The rod drives a pump's diaphragm from a crank with a 4 mm throw, at 1,400 rpm and with up to 400 N in push and pull. From the centre of its 6005 bearing (47 mm outside, 12 mm wide), the seat for the diaphragm's M8 stud, 13 mm long with a 14 mm shoulder, lies 71.75 mm up; 30 mm discs clamp the bearing's inner ring on both sides and must turn freely. Along the shaft there is room for 15 mm toward the motor and 9 mm on the other side, the bearing must stay put when warm, and 4,000 rods are needed a year.

At this number a die casting in A380 pays back in little machining: only the eye's bore with its groove, and the boss with its M8 thread, are cut.

The eye is 57 mm outside. Its bore is 46.975 mm, a press fit, and because aluminium grows away from the steel ring when warm, retaining compound goes in too. A 2 mm lip with a 42 mm opening stops the bearing on one side, clear of the 30 mm disc. A circlip groove holds it on the other, toward the motor, where a 4 mm collar gives the groove metal to push on. The rod reaches 12 mm that way and 8 mm the other.

The shank is an I-section, 15 × 16 mm with a 4 mm web. Its roughly 146 mm² see 400/146 = 2.7 MPa. The top 22 mm stays solid round the thread. Draft is 2° outside and 4° in the pockets beside the web.

The part in build123d (millimetres):

```python
"""Connecting rod."""

import math
from build123d import *

DECK_Z = 160
AXIS_Z = 93  # height of the motor shaft
DRAFT = 1
ADAPTER_H = 21
MID_Z = DECK_Z + ADAPTER_H
SPIGOT_H = 2
FILM_T = 0.25
PAD_T = 3
CARRIER_H = 10
STUD_D = 8
STUD_L = 13
SHIM_T = 1
STUD_CORE = 6.8
FILM_Z = MID_Z - SPIGOT_H - FILM_T
ROD_L = FILM_Z - PAD_T - CARRIER_H - SHIM_T - AXIS_Z
BEARING_W = 12
ROD_W, EYE_D, EYE_BORE, EYE_LIP_D, SHANK_W, ROD_WEB, ROD_BOSS_L, ROD_DRAFT = 16, 57, 46.975, 42, 15, 4, 22, 2  # bore N7; the ring goes in with retaining compound, which holds it when warm
EYE_COLLAR = 4
EYE_LEAD = 1
GROOVE_D = 49.5
GROOVE_W = 1.85
UP = (Align.CENTER, Align.CENTER, Align.MIN)
DOWN = (Align.CENTER, Align.CENTER, Align.MAX)


def lean(height, angle=DRAFT):
    return height * math.tan(math.radians(angle))


def rod_body(top):
    """The rod as cast, up to `top`, without its holes: the eye's axis is y."""
    with BuildPart() as body:
        with BuildSketch(Plane.XZ) as outline:
            Circle(EYE_D / 2)
            Rectangle(SHANK_W, top + 1, align=(Align.CENTER, Align.MIN))
            fillet(outline.vertices().filter_by(lambda v: 1 < v.Y < top), 10)
        extrude(amount=ROD_W / 2, both=True, taper=ROD_DRAFT)
        for s in (-1, 1):
            with BuildSketch(Plane.XZ.offset(s * ROD_WEB / 2)):
                with Locations((0, EYE_D / 2)):
                    RectangleRounded(SHANK_W - 8, ROD_L - ROD_BOSS_L - EYE_D / 2, 2, align=(Align.CENTER, Align.MIN))
            extrude(amount=s * ROD_W / 2, taper=-2 * ROD_DRAFT, mode=Mode.SUBTRACT)
        fillet(body.edges().filter_by(lambda e: abs(abs(e.center().Y) - ROD_WEB / 2) < 0.01), 1)
        with BuildSketch(Plane.XZ.offset(ROD_W / 2)):
            Circle(EYE_D / 2 - 0.5)
        extrude(amount=EYE_COLLAR, taper=ROD_DRAFT)
        split(bisect_by=Plane.XY.offset(top), keep=Keep.BOTTOM)
    return body.part


with BuildPart() as rod:
    add(rod_body(ROD_L))
    with Locations(Plane.XZ.offset(ROD_W / 2 + EYE_COLLAR)):
        CounterBoreHole(EYE_LIP_D / 2, EYE_BORE / 2, (ROD_W + BEARING_W) / 2 + EYE_COLLAR)
        Cone(EYE_BORE / 2, EYE_BORE / 2 + lean(EYE_LEAD, 30), EYE_LEAD, align=DOWN, mode=Mode.SUBTRACT)
    with Locations(Plane.XZ.offset(BEARING_W / 2)):
        Cylinder(GROOVE_D / 2, GROOVE_W, align=UP, mode=Mode.SUBTRACT)
    with Locations((0, 0, ROD_L)):
        Hole(STUD_D / 2, STUD_L + 2)
        Hole(STUD_CORE / 2, STUD_L + 4)

result = rod.part
```
